This piece closes the front of an optical bench and carries the welding head, which weighs about 3.5 kg and may be pushed back with 50 N at its nozzle, 440 mm below the bench. From the middle of the bench's underside (x to the right seen from the front, z up), the aluminium bench is 144 mm wide with M4 threads at x ±67, z 6 and 34; the head's flat rear has M5 threads at x ±30, z 22 and 100, and three M4 cap heads standing 4 mm proud on a 40 mm circle round the beam, the first straight above it. The beam, about 19 mm wide, passes at (10, 62), cables in 9 mm bushes pass at (-26, 60), (-29, 76) and (-58, 92), and a hood 144 mm wide and 115 mm high inside, with 2 mm bends, goes over the top; 100 a year.

The head must lie flat against this plate, so no screw head may stand proud between the two. I mill it from 6061 plate, 12 mm thick. The four M4 screws to the bench are sunk 4.5 mm, and three 8 mm holes swallow the cap heads on the head's rear wall.

A push at the nozzle tries to tip the plate about its lower edge. It makes 50 N x 0.44 m = 22 N m, and the head's own weight adds nearly 2. The upper pair of bench screws, 34 mm up, then holds about 700 N, or 350 N each, which M4 takes.

The head's four M5 screws go in from the bench side through 5.5 mm holes. The beam gets a 20 mm opening, which is close, so the plate must be set with care.

The plate narrows from 144 mm at the foot to 143 mm at the top, so that a painted hood slides on. Chamfers of 3 mm clear its bends.

The part in CadQuery (millimetres):

```python
"""Bench front."""

import cadquery as cq


def pair(half, middle=0):
    return [middle - half, middle + half]


CLEAR = {3: 3.4, 4: 4.5, 5: 5.5, 6: 6.6, 8: 9, 10: 11}
HEAD_ROOM = {3: 6.5, 4: 8, 5: 10, 6: 11, 8: 15}
COLUMN_X = -5
BEAM_X = 5
BENCH_W = 144
BENCH_FLOOR = 12
RIB_T = 10
RIB_H = 40
BENCH_END_T = 12
HOOD_H = 115
HOOD_ROOM = 0.5  # the end plates narrow by this on each side toward the hood's bends
AXIS_X = BEAM_X - COLUMN_X
AXIS_Z = 62
BENCH_END_SCREWS = [(x, z) for x in pair((BENCH_W - RIB_T) / 2) for z in (BENCH_FLOOR / 2, RIB_H - 6)]
OPTIC_PCD = 40
APERTURE = 20
HEAD_BOLTS, HEAD_WIRE_WAY, STOP_WIRE_WAY, CAMERA_WIRE_WAY = [(x, z) for x in pair(30) for z in (22, 100)], (-26, 60), (-29, 76), (-58, 92)


def bench_end():
    foot, top = BENCH_W / 2, BENCH_W / 2 - HOOD_ROOM
    return (
        cq.Workplane("XZ")
        .polyline([(-foot, 0), (foot, 0), (top, HOOD_H), (-top, HOOD_H)])
        .close()
        .extrude(-BENCH_END_T)
        .edges("|Y and >Z")
        .chamfer(3)
    )


plate = (
    bench_end()
    .pushPoints(BENCH_END_SCREWS)
    .cboreHole(CLEAR[4], HEAD_ROOM[4], 4.5)
    .pushPoints([(AXIS_X, AXIS_Z)])
    .hole(APERTURE)
    .pushPoints(HEAD_BOLTS)
    .hole(CLEAR[5])
    .pushPoints([HEAD_WIRE_WAY, STOP_WIRE_WAY, CAMERA_WIRE_WAY])
    .hole(9)
    .center(AXIS_X, AXIS_Z)
    .polarArray(OPTIC_PCD / 2, 90, 360, 3)
    .hole(HEAD_ROOM[4])
)

result = plate
```
